Rolled about a moulding shop, a plastic granulator of up to 320 kg needs one right-hand side member (300 a year) that ties chamber, deck, bin and cabinet together. Measured back from its front end, up from the castor plates and out from its inner face, in mm: the chamber stands on it 326 up over the first 322, with M10 screws 314 up at 22 and 302 back; the deck, top 284 up, runs on to a rear plate ending at 692; a bin rail's top is 299 up; and castors with 92 mm long plates, M8 holes on 72 x 40, sit 70 out at 50 and 642 back, each taking up to 1,050 N, the rear one a swivel castor whose wheel trails by 28. A cabinet with a flat wall lies outside it from 18 up, on M8 screws 41 and 234 up at 18 and 640 back, and a motor crosses above the deck, reaching down to 286.

The side has to be an upright plate and a castor foot at once, so I fold both from one laser-cut sheet of S235, and the castor load passes through a bend instead of a weld. Deck, rear plate and rail can be welded to it.

At 8 mm thick, the rear castor's wheel, swung outward, bears 70 + 28 - 4 = 94 mm from the plate's middle and gives 1,050 × 94/(92 × 8²/6) = 101 MPa, counting only the length of its own plate. S235 yields at 235 MPa. The same thickness gives the M8 castor and cabinet screws one diameter of thread, so they need no nuts.

The foot reaches 102 mm out, 12 mm past the outer castor holes. Its inner bend radius of 10 mm ends 18 mm up, just where the cabinet's wall begins.

Behind 322 mm the plate steps down from 326 to 284 mm, level with the deck. At full height it would run into the motor; now the motor passes 2 mm above. The step's inner corner has an 8 mm radius.

CAD program (FreeCAD, mm):

```python
"""Right frame side.

Places count x from the machine's middle and z from the floor; the piece itself is drawn from its inner face and the castor plates.
"""

import math
import FreeCAD as App
import Part
from FreeCAD import Vector

SIDES = (-1, 1)
RIGHT = Vector(1, 0, 0)
REAR = Vector(0, 1, 0)
UP = Vector(0, 0, 1)


def folded(reach, high, thickness, radius):
    """Section of a folded sheet: an upright with a foot to the right, its outer corner at the origin."""
    c = thickness + radius  # centre of the bend

    def bend(r):
        return Vector(c - r * math.cos(math.radians(45)), 0, c - r * math.sin(math.radians(45)))

    edges = [
        Part.LineSegment(Vector(0, 0, high), Vector(0, 0, c)),
        Part.Arc(Vector(0, 0, c), bend(radius + thickness), Vector(c, 0, 0)),
        Part.LineSegment(Vector(c, 0, 0), Vector(reach, 0, 0)),
        Part.LineSegment(Vector(reach, 0, 0), Vector(reach, 0, thickness)),
        Part.LineSegment(Vector(reach, 0, thickness), Vector(c, 0, thickness)),
        Part.Arc(Vector(c, 0, thickness), bend(radius), Vector(thickness, 0, c)),
        Part.LineSegment(Vector(thickness, 0, c), Vector(thickness, 0, high)),
        Part.LineSegment(Vector(thickness, 0, high), Vector(0, 0, high)),
    ]
    return Part.Face(Part.Wire([edge.toShape() for edge in edges]))


def drill(piece, piece_at, places, way, d, depth):
    """Holes in the piece that lies at piece_at, going the given way to depth from each place."""
    return piece.cut([Part.makeCylinder(d / 2, depth, place - piece_at, way) for place in places])


CLEAR = {4: 4.5, 5: 5.5, 6: 6.6, 8: 9, 10: 11}
FRAME_X, FRAME_T, FRAME_L = 167, 8, 692  # inner face, plate, length
FRAME_OUT = FRAME_X + FRAME_T
DECK_Y, DECK_Z = 322, 388  # the deck's front edge and top
CASTOR_H = 104
FRAME_BEND = 10
FOOT_REACH = 102  # from the inner face; under the cabinet
SHOULDER_Z = 430  # the chamber stands on this edge
CASTOR_X, CASTOR_INSET = 237, 50
CASTOR_HOLES = (72, 40)
CHAMBER_SCREWS_Y, CHAMBER_SCREWS_Z = (22, 302), 418
FRAME_AT = Vector(FRAME_X, 0, CASTOR_H)
CASTORS = [Vector(CASTOR_X, y, CASTOR_H) for y in (CASTOR_INSET, FRAME_L - CASTOR_INSET)]
CASTOR_T = 3
CASTOR_SCREWS = [c + Vector(v * CASTOR_HOLES[1] / 2, u * CASTOR_HOLES[0] / 2, -CASTOR_T) for c in CASTORS for u in SIDES for v in SIDES]
CHAMBER_SCREWS = [Vector(FRAME_OUT, y, CHAMBER_SCREWS_Z) for y in CHAMBER_SCREWS_Y]  # under their washers
CABINET_T = 2
CABINET_SCREWS = [Vector(FRAME_OUT + CABINET_T, y, z) for y in (18, 640) for z in (145, 338)]


def frame_side():
    """A side plate with its foot folded outward."""
    high, low = SHOULDER_Z - CASTOR_H, DECK_Z - CASTOR_H
    plate = folded(FOOT_REACH, high, FRAME_T, FRAME_BEND).extrude(REAR * FRAME_L)

    # the foot's corners
    corners = [e for e in plate.Edges
               if abs(e.CenterOfMass.x - FOOT_REACH) < 1e-4 and abs(e.Length - FRAME_T) < 1e-4]
    plate = plate.makeFillet(10, corners)

    # the step down to the deck
    step = Part.makeBox(3 * FRAME_T, FRAME_L, high, Vector(-FRAME_T, DECK_Y, low))
    plate = plate.cut(step)
    corners = [e for e in plate.Edges
               if abs(e.CenterOfMass.y - DECK_Y) < 1e-4 and abs(e.Length - FRAME_T) < 1e-4]
    plate = plate.makeFillet(8, corners)

    plate = drill(plate, FRAME_AT, CHAMBER_SCREWS, -RIGHT, CLEAR[10], FRAME_T)
    return drill(plate, FRAME_AT, CASTOR_SCREWS, UP, 8, CASTOR_T + FRAME_T)


plate = frame_side()
plate = drill(plate, FRAME_AT, CABINET_SCREWS, -RIGHT, 8, CABINET_T + FRAME_T)

result = plate
Part.show(result)
```
